We need the fixed piece that a tool changer's sprung hook grabs; 3,000 a year, good for 100,000 greased changes.

Measure from the tool face (z = 0) and the flange axis. It fills a pocket in the rim of a 75 mm aluminium disc: flat back at y = 24, sides at 44° either way from +y, inner corners R5, roof at z = 15.5. Stay 0.2 mm behind the tool face. Three M4 screws come down through the roof at radius 32.75, at -30°, 0° and +30° from +y, with their tips at z = 8.8.

The hook is 21.5 wide and 10 high. It rises inside y = 24, then springs outward by 3.5 mm past the back face with about 20 N. Its nose falls back 20° at each side. It must pull the tool up by the last 0.2 mm, then hold 1,000 N downward. A flush M3 sensor must be able to see the hook at home. A 29.5 x 10 label, 0.25 thick, goes on the rim.

A hook sliding under load 100,000 times asks for a hard lip on a tough body: 42CrMo4, milled from flat bar, induction hardened at the lip, ground on its seat and blackened.

The lip's land is at z = 3, so 2.8 mm of steel carries the hook. With 1,000 N on the edge, 3.5 mm out, and only the 14.6 mm straight wall holding, stress is 183 MPa. A 7° ramp, 1.8 mm long, rises 0.22 mm and closes the last gap. The level land behind it lets the hook go without wedging.

The pocket's side walls lean 20° to match the nose. The M3 port meets one of them squarely, tapped through 8.3 mm from a small flat, so a sensor faces the hook directly. The outer M4 threads keep about 1.5 mm of steel to the pocket. Sides have 0.05 mm of play in the seat. The label lies in a 0.25 mm recess, flush with the rim.

The part in build123d (millimetres):

```python
"""Catch."""

from math import cos, radians, sin, tan
from build123d import *

BODY_D, BODY_H = 75, 21
BODY_R = BODY_D / 2
RIM_CHAMFER = 0.4
LEAD_IN = 0.3
SUNK = 0.2  # the catch stays this far behind the tool face
DRILL_POINT = 140
TAP_DRILL = {2: 1.6, 2.5: 2.05, 3: 2.5, 4: 3.3, 5: 4.2, 7: 6, 12: 10.5}
CATCH_H, CATCH_HALF_ANGLE = 15.5, 44
CATCH_BACK, CATCH_CORNER, CATCH_PLAY = 24, 5, 0.05
CATCH_SCREW_R, CATCH_SCREW_ANGLES = 32.75, (60, 90, 120)
CATCH_M = 4
CATCH_THREAD = 8
CATCH_DEPTH = 10.5
LIP_H, LIP_REACH, LIP_RAMP, LIP_RAMP_L = 3, 3.5, 7, 1.8
LIP_CORNER, LIP_ROOT, LIP_LEAD_IN = 6, 0.5, 1
RAMP_W, RAMP_END_D, RAMP_MIDDLE = 23.6, 5, 0.3  # the ramp is the floor of a slot, wider than the hook
WINDOW_Y = 17.5
FLAT_ANGLE, FLAT_DEPTH, FLAT_H, FLAT_Z = 70, 0.5, 10, 8.5
SENSOR_M = 3  # plugged port for a flush inductive sensor, which tells that the hook is home
SENSOR_WALL_R = 28.7  # the port is tapped right through; the pocket's wall is square to it, so the sensor is set 0.3 from the hook's nose
SENSOR_THREAD = BODY_R - FLAT_DEPTH - SENSOR_WALL_R
LIP_EDGE = (CATCH_BACK, LIP_H - LIP_RAMP_L * tan(radians(LIP_RAMP)))
LABEL_ANGLE, LABEL_W, LABEL_H, LABEL_CORNER, LABEL_Z = 107, 29.5, 10, 1.2, 8
LABEL_T, LABEL_PLAY = 0.25, 0.7  # the recess runs out in the radius of a ball mill
SIDE_Z = 13  # the height that on_rim takes unless told
BASE = (Align.CENTER, Align.CENTER, Align.MIN)


def polar(r, angle):
    return r * cos(radians(angle)), r * sin(radians(angle))


def on_face(r, angle, z=BODY_H):
    """A place on the robot side, looking up."""
    return Location((*polar(r, angle), z))


def on_rim(angle, z=SIDE_Z, sunk=0):
    """A place on the side wall, looking outward, with its y upward."""
    return Location(Plane(origin=(*polar(BODY_R - sunk, angle), z), x_dir=(*polar(1, angle + 90), 0), z_dir=(*polar(1, angle), 0)))


def half_section(*points):
    """A half section (radius, z) to revolve about z."""
    with BuildSketch(Plane.XZ) as section:
        with BuildLine():
            Polyline(*points, close=True)
        make_face()
    return section.sketch


def bore(*steps, lead=0, pointed=False):
    """The room of a stepped hole from z = 0 down; steps are (diameter, depth) and lead is the mouth's chamfer."""
    points, top = [(0, 0)], lead
    if lead:
        points.append((steps[0][0] / 2 + lead, 0))
    for d, depth in steps:
        points += [(d / 2, -top), (d / 2, -depth)]
        top = depth
    points.append((0, -top - pointed * steps[-1][0] / 2 / tan(radians(DRILL_POINT / 2))))
    with BuildPart() as room:
        revolve(half_section(*points), Axis.Z)
    return room.part


def tapped(m, thread, depth, lead=0):
    """The room of a blind tapped hole."""
    return bore((m, thread), (TAP_DRILL[m], depth), lead=lead, pointed=True)


def catch_outline(play=0):
    """The plan of the catch's seat on +y, running on past the rim."""
    side, end = 90 - CATCH_HALF_ANGLE, BODY_D
    heel = CATCH_BACK / tan(radians(side)) - play / sin(radians(side))
    far_x, far_y = heel + polar(end, side)[0], CATCH_BACK + polar(end, side)[1]
    with BuildSketch() as plan:
        Polygon((-heel, CATCH_BACK), (heel, CATCH_BACK), (far_x, far_y), (-far_x, far_y), align=None)
        fillet(plan.vertices().group_by(Axis.Y)[0], CATCH_CORNER)
    return plan.sketch


def pocket_half_width(y):
    """Where the slanted wall of the hook's pocket, square to the sensor port, crosses y."""
    return (SENSOR_WALL_R - y * sin(radians(FLAT_ANGLE))) / cos(radians(FLAT_ANGLE))


def label_patch(play, outer_r):
    """The label's outline, seen along its radius, on the floor of its recess."""
    floor_r = BODY_R - LABEL_T
    chord = 2 * floor_r * sin(LABEL_W / 2 / floor_r)
    with BuildPart() as patch:
        with BuildSketch(Plane(on_rim(LABEL_ANGLE, LABEL_Z, -1))):
            RectangleRounded(chord + 2 * play, LABEL_H + 2 * play, LABEL_CORNER + play)
        extrude(amount=-LABEL_H)
        Cylinder(outer_r, BODY_H, align=BASE, mode=Mode.INTERSECT)
        Cylinder(floor_r, BODY_H, align=BASE, mode=Mode.SUBTRACT)
    return patch.part


ramp = Plane(origin=(0, *LIP_EDGE), x_dir=(1, 0, 0), z_dir=(0, *polar(1, 90 + LIP_RAMP)))
with BuildPart() as catch:
    # Segment of the rim
    revolve(half_section((0, SUNK), (BODY_R - RIM_CHAMFER, SUNK), (BODY_R, SUNK + RIM_CHAMFER), (BODY_R, CATCH_H), (0, CATCH_H)), Axis.Z)
    extrude(catch_outline(CATCH_PLAY), CATCH_H, mode=Mode.INTERSECT)
    with BuildSketch(Plane.YZ):
        Polygon((CATCH_BACK, SUNK), (CATCH_BACK + LIP_LEAD_IN, SUNK), (CATCH_BACK, SUNK + LIP_LEAD_IN), align=None)
    extrude(amount=BODY_R, both=True, mode=Mode.SUBTRACT)

    # Pocket for the hook; its floor is the land of the lip, and the ramp leads up to it
    with BuildPart(mode=Mode.SUBTRACT) as pocket:
        with BuildSketch(Plane.XY.offset(LIP_H)) as plan:
            Polygon(*[(side * pocket_half_width(y), y) for side, y in (
                (-1, WINDOW_Y), (1, WINDOW_Y), (1, CATCH_BACK + LIP_REACH), (-1, CATCH_BACK + LIP_REACH))], align=None)
            fillet(plan.vertices().group_by(Axis.Y)[-1], LIP_CORNER)
        extrude(amount=CATCH_H)
        fillet(pocket.faces().sort_by(Axis.Z)[0].edges().filter_by(lambda edge: edge.center().Y > WINDOW_Y + 1), LIP_ROOT)
    with BuildSketch(ramp), Locations((0, RAMP_MIDDLE)):
        SlotOverall(RAMP_W, RAMP_END_D)
    extrude(amount=CATCH_H, mode=Mode.SUBTRACT)

    # Threads for the three screws
    with Locations(*[on_face(CATCH_SCREW_R, a, CATCH_H) for a in CATCH_SCREW_ANGLES]):
        add(tapped(CATCH_M, CATCH_THREAD, CATCH_DEPTH, LEAD_IN), mode=Mode.SUBTRACT)

    # Flat with the sensor port, and the label's recess
    with Locations(on_rim(FLAT_ANGLE, FLAT_Z, FLAT_DEPTH)):
        Box(BODY_R, FLAT_H, 2 * FLAT_DEPTH, align=BASE, mode=Mode.SUBTRACT)
        add(bore((SENSOR_M, SENSOR_THREAD + LIP_ROOT)), mode=Mode.SUBTRACT)
    add(label_patch(LABEL_PLAY, BODY_R + 1), mode=Mode.SUBTRACT)

result = catch.part
```
